A motor cable, 6.5 mm over its jacket with four cores, enters a stepper motor through a window in its flat top. We need a cover that closes the window and takes any pull on the cable, so that the soldered cores don't.

Measure along the motor from the joint between stator and rear frame. The window is 14 mm wide and runs from the joint to 8 mm behind it. Two M2 threads, 2.8 mm long and open below, lie 3.3 mm behind it, 9.6 mm either side of the middle. The top is flat for 23 mm ahead of the joint and 10 mm behind, and 33 mm wide. The cable lies on the top and leaves toward the front. Keep within 16 mm of height.

Indoors, with dust, and the motor's surface gets hot. We build 2,000 motors a year, with one each.

Clamp and cover can be one piece, since the motor's top serves as the lower jaw. It is moulded in black PA6, which is tough and stands a hot motor, with 1.2 mm walls and 1° of draft from the base.

At the front a 6.3 mm arch presses on the 6.5 mm jacket. A rib 1 mm wide comes down to 5.6 mm above the motor and bites 0.9 mm into it, so a pull stops there. Behind the arch the hood is hollow, and the cores can spread and drop into the window.

Two M2 x 5 screws seat 2 mm above the base and reach 3 mm below it, through the whole thread. The body is 25.6 mm wide, 12 mm long and 7.8 mm high, stepped down to low ledges at the sides. The window runs on past the body's back edge, so a low apron, 16 mm wide and 3 mm long, covers the rest.

The model, in CadQuery:

```python
"""Cable hood. z = 0 lies on the motor, y = 0 is the body's front and y runs toward the rear, with the joint at y = 5.5; the arch squeezes the cable's jacket onto the motor."""

import math
import cadquery as cq

HOOD_W, HOOD_L, HOOD_H = 25.6, 12, 7.8
HOOD_TOP_W, HOOD_FOOT_W, HOOD_LEDGE_H = 14.4, 20.4, 3.6
HOOD_CORNER = 1.2
HOOD_WALL = 1.2
HOOD_DRAFT = 1
APRON_W, APRON_L = 16, 3  # covers the back of the motor's window
ARCH_D, ARCH_Z, ARCH_L = 11.4, 1.9, 1
HOOD_SCREW_X, HOOD_SCREW_AT = 9.6, 8.8
HOOD_CBORE_D = 4.4
HOOD_SEAT_Z, HOOD_HOLE = 2, 2.2
MOTOR_CABLE_D = 6.5
CLAMP_L, CLAMP_SQUEEZE = 3, 0.2
CLAMP_RIB_W, CLAMP_BITE = 1, 0.9  # a rib in the arch grips the jacket


def polar(radius, angle):
    return radius * math.cos(math.radians(angle)), radius * math.sin(math.radians(angle))


def rounded_rect(width, length, radius, centre_y):
    return cq.Sketch().push([(0, centre_y)]).rect(width, length).reset().vertices().fillet(radius).reset()


def hood_gable(inset):
    """The hood's end view, drawn in by inset, at its back."""
    slope = math.atan2(HOOD_H - HOOD_LEDGE_H, (HOOD_FOOT_W - HOOD_TOP_W) / 2)
    shift = inset * math.tan(slope / 2)
    side = [(HOOD_W / 2, 0), (HOOD_W / 2, HOOD_LEDGE_H - inset), (HOOD_FOOT_W / 2 - shift, HOOD_LEDGE_H - inset), (HOOD_TOP_W / 2 - shift, HOOD_H - inset)]
    return (
        cq.Workplane("XZ", origin=(0, HOOD_L, 0))
        .polyline(side + [(-x, z) for x, z in reversed(side)])
        .close()
    )


def arch(width, centre_z, y):
    """A round-topped opening that stands on z = 0 and spreads by the draft."""
    spread = width / 2 / math.cos(math.radians(HOOD_DRAFT)) + centre_z * math.tan(math.radians(HOOD_DRAFT))
    x, z = polar(width / 2, HOOD_DRAFT)
    return (
        cq.Workplane("XZ", origin=(0, y, 0))
        .moveTo(-x, centre_z + z)
        .lineTo(-spread, 0)
        .lineTo(spread, 0)
        .lineTo(x, centre_z + z)
        .threePointArc((0, centre_z + width / 2), (-x, centre_z + z))
        .close()
    )


HOOD_SCREWS = [(x, HOOD_SCREW_AT) for x in (-HOOD_SCREW_X, HOOD_SCREW_X)]
CLAMP_D = MOTOR_CABLE_D - CLAMP_SQUEEZE


def hood_room():
    """The hood's hollow, with the arch that clamps the cable."""
    boss = 2 * HOOD_CBORE_D + 2
    boss_x = HOOD_SCREW_X - HOOD_CBORE_D / 2 - 1
    boss_y = HOOD_SCREW_AT - HOOD_CBORE_D / 2 - 1
    floor = (
        rounded_rect(HOOD_W - 2 * HOOD_WALL, HOOD_L - 2 * HOOD_WALL, 1, HOOD_L / 2)
        .push([(0, (HOOD_WALL + CLAMP_L) / 2)])
        .rect(CLAMP_D + 2 * HOOD_WALL, CLAMP_L - HOOD_WALL, mode="s")
        .reset()
        .push([(x + math.copysign(HOOD_CBORE_D / 2, x), y + HOOD_CBORE_D / 2) for x, y in HOOD_SCREWS])  # screw bosses
        .rect(boss, boss, mode="s")
        .reset()
        .vertices(cq.selectors.BoxSelector((-boss_x - 0.1, boss_y - 0.1, -1), (boss_x + 0.1, boss_y + 0.1, 1)))
        .fillet(1.5)
        .reset()
    )
    rib = (
        cq.Workplane("XY", origin=(0, CLAMP_L - CLAMP_RIB_W / 2, MOTOR_CABLE_D - CLAMP_BITE))
        .box(CLAMP_D, CLAMP_RIB_W, CLAMP_BITE, centered=(True, True, False))
    )
    return (
        cq.Workplane("XY")
        .placeSketch(floor)
        .extrude(HOOD_H, taper=HOOD_DRAFT)
        .intersect(hood_gable(HOOD_WALL).extrude(HOOD_L))
        .union(arch(CLAMP_D, CLAMP_D / 2, -ARCH_L).extrude(-(ARCH_L + CLAMP_L + 1)))
        .cut(rib)
    )


def hood_outside():
    front = (
        cq.Workplane("XY")
        .center(0, HOOD_L / 2 - ARCH_L)
        .rect(HOOD_W, HOOD_L)
        .extrude(HOOD_H, taper=HOOD_DRAFT)
    )
    collar = arch(ARCH_D, ARCH_Z, HOOD_WALL).extrude(HOOD_WALL + ARCH_L).intersect(front)
    apron = (
        cq.Workplane("XY")
        .placeSketch(rounded_rect(APRON_W, 2 * APRON_L, HOOD_CORNER, HOOD_L))
        .extrude(HOOD_WALL, taper=HOOD_DRAFT)
    )
    return (
        cq.Workplane("XY")
        .placeSketch(rounded_rect(HOOD_W, HOOD_L, HOOD_CORNER, HOOD_L / 2))
        .extrude(HOOD_H + 1, taper=HOOD_DRAFT)
        .intersect(hood_gable(0).extrude(HOOD_L))
        .union(collar)
        .union(apron)
    )


outside, room = hood_outside(), hood_room()
holes = cq.Workplane("XY").pushPoints(HOOD_SCREWS).circle(HOOD_HOLE / 2).extrude(HOOD_H)
seats = (
    cq.Workplane("XY", origin=(0, 0, HOOD_SEAT_Z))
    .pushPoints(HOOD_SCREWS)
    .circle(HOOD_CBORE_D / 2)
    .extrude(HOOD_H, taper=-HOOD_DRAFT)
)

result = outside.cut(room).cut(holes).cut(seats)
```
